Both ends of every carriage on a sealed linear unit need a cover that lays the steel sealing band back into the beam and keeps dust out of the carriage. The datum is the beam's top face, and the carriage's end face is 78 mm wide and reaches from 1 to 20 mm above it. That face has M3 threads at ±32 mm across, 13 mm up. The band is 46 mm wide. It leaves the carriage with its top 2 mm above the datum, slopes down, and comes to rest 16 mm further on with its top 0.8 mm below the datum, in a recess 47 mm wide. The carriage runs at up to 1.5 m/s. A machine has four carriages, so 400 covers are made a year.

The band may touch the cover at speed, so the cover is acetal, which slides on steel without grease. Even at 400 a year a mould would take tooling money for a simple shape, so it is milled from plate.

It is 22 mm long and as wide as the carriage, and its underside clears the beam by 0.5 mm. A way 52 mm wide, with its roof 4 mm above the beam, lets the band slope down without rubbing. At the outer end a lip, 5 mm long and 45 mm wide, dips into the beam's recess and stops 0.4 mm above the resting band. It begins 17 mm out, just past the point where the band lands, and pushes down any part that stays up.

Two M3 screws sit in counterbores, with 6 mm of acetal under their heads.

CAD program (OpenSCAD, mm):

```openscad
// Carriage cover. x = 0 is the carriage's end face, and z = 80 the beam's top face.

$fn = 96;
eps = 0.01;

BAND_T = 0.2;
BAND_Z = 79;
CARRIAGE_W = 78;
CAP_SCREWS = [32, 93];  // to each side, height
CAP_L = 22;  // the black cover at each end of a carriage
CAP_Z = 80.5;
CAP_WAIST = [17, 88];
CAP_BLEND = 9;
CAP_OUTLINE = [[0, CAP_Z], [CAP_L, CAP_Z], [CAP_L, 86], CAP_WAIST, [10, 98], [0, 98]];
CAP_LIP = [5, 45, BAND_Z + BAND_T + 0.4];  // long, wide, underside: it lays the band down
CAP_WAY_W = 52;
CAP_WAY_TOP = 84;
CAP_WAY_R = 3.2;
CAP_HOLE_D = 3.4;
CAP_CBORE = [6.5, 16];  // diameter, depth

lip_l = CAP_LIP[0];
lip_w = CAP_LIP[1];
lip_z = CAP_LIP[2];

module body() {
    rotate([90, 0, 0])
        linear_extrude(height = CARRIAGE_W, center = true)
            offset(r = -CAP_BLEND) offset(delta = CAP_BLEND)
                polygon(CAP_OUTLINE);
}

module lip() {
    translate([CAP_L - lip_l, -lip_w / 2, lip_z])
        cube([lip_l, lip_w, CAP_Z - lip_z + eps]);
}

// the band rises through this
module way() {
    translate([-eps, 0, CAP_Z])
        rotate([90, 0, 90])
            linear_extrude(height = CAP_L - lip_l + eps)
                offset(r = CAP_WAY_R)
                    square([CAP_WAY_W - 2 * CAP_WAY_R,
                            2 * (CAP_WAY_TOP - CAP_Z) - 2 * CAP_WAY_R], center = true);
}

module screw_hole() {
    rotate([0, 90, 0]) {
        translate([0, 0, -eps])
            cylinder(d = CAP_HOLE_D, h = CAP_L + 2 * eps);
        // Where the screw's head bears.
        translate([0, 0, CAP_L - CAP_CBORE[1]])
            cylinder(d = CAP_CBORE[0], h = CAP_CBORE[1] + eps);
    }
}

difference() {
    union() {
        body();
        lip();
    }
    way();
    for (side = [-1, 1])
        translate([0, side * CAP_SCREWS[0], CAP_SCREWS[1]])
            screw_hole();
}
```
